Users tighten two clamp screws by hand to fix the height and reach of a mixer. Design the grip for these screws.

- Screw: M8 stainless steel, 63 mm long. The 19 mm at its tip must stay free; the other 44 mm is available for the grip and can be knurled.
- When tight, the clamp's flat face is 3 mm from the start of the grip.
- Torque: up to 2.5 N m, both ways, for the life of the machine.
- The grip must not turn or pull off the screw.
- Wet hands, product splashes, ethanol.
- 2,000 a year, two per machine.

Torque must pass from a bare hand to an 8 mm rod without a joint that works loose. I mould phenolic directly over the knurled screw. It does not soften in ethanol, and it grips the full 44 mm: 2,500 / (π × 8² × 44 / 2) = 0.57 MPa of shear.

The body is a barrel 53 mm long and 40 mm across at its widest, long enough for two or three fingers, with five smooth hollows 5 mm deep along it. A plain barrel 28 mm across wipes clean, but at 14 mm radius 2.5 N m takes 180 N of friction. It fails with wet hands: at a friction coefficient of about 0.3, thumb and fingers must pinch with 180 / (2 × 0.3) = 300 N, and a strong pinch is about 100 N. That passes only 2 × 0.3 × 100 × 14 = 840 N mm, a third of the need. With the hollows the fingers push on lobes: at 17.5 mm radius that takes 143 N, shared between thumb and fingers. The lobes' flanks slope at 35° there and wet friction adds 17°, so a pinch of 143 / (2 × tan 52°) = 56 N is enough.

The widest point is 16 mm from the nose. Towards the outer end the barrel narrows to 39 mm, and the hollows' floors move inward with it, which is its draft. Towards the clamp it tapers to 14 mm, which keeps fingers off the clamp's face. The mould parts along the edge of that taper, which waves between 10 and 16 mm from the nose, so that lobes and hollows all draw from the outer half.

The outer end has a 3 mm rounded edge and a shallow dish 2 mm deep. Behind the screw's end 7 mm of material remains, so no metal shows there.

The model, in CadQuery:

```python
"""Knob."""

import cadquery as cq

SCREW_L, SCREW_OUT = 63, 19
KNOB_D, KNOB_L, KNOB_NOSE = 40, 53, 16
LOBES, HOLLOW = 5, 5  # number of lobes, and depth of the hollows between them


def polar(radius, angle):
    return cq.Plane.XY().rotated((0, 0, angle)).toWorldCoords((radius, 0))


def lobed(width):
    """Points of a smooth wave round the axis, whose lobes reach a circle of that width."""
    wave = [(angle, (KNOB_D - HOLLOW) / 2 + polar(HOLLOW / 2, LOBES * angle).x) for angle in range(0, 360, 9)]
    return [polar(radius * width / KNOB_D, angle) for angle, radius in wave]


# Narrows all the way to the outer end, for draft, and is KNOB_D wide at KNOB_NOSE
grip = (
    cq.Workplane("XY")
    .workplane(offset=2 * KNOB_NOSE - KNOB_L)
    .spline(lobed(KNOB_D + 1), periodic=True, makeWire=True)
    .workplane(offset=2 * (KNOB_L - KNOB_NOSE))
    .spline(lobed(KNOB_D - 1), periodic=True, makeWire=True)
    .loft(ruled=True)
    .faces(">Z").edges().fillet(3)
)

knob = (
    cq.Workplane("XZ")
    .polyline([(0, KNOB_L - 2), (8, KNOB_L - 2), (10, KNOB_L + 2), (KNOB_D - 7, KNOB_L + 2), (KNOB_D - 7, 2 * KNOB_NOSE),
               (7, 0), (0, 0)])
    .close()
    .revolve(360, (0, 0), (0, 1))
    .intersect(grip)  # the nose's cone runs on past the lobes and trims them
    .cut(cq.Workplane("XY").circle(4).extrude(SCREW_L - SCREW_OUT))
)

result = knob
```
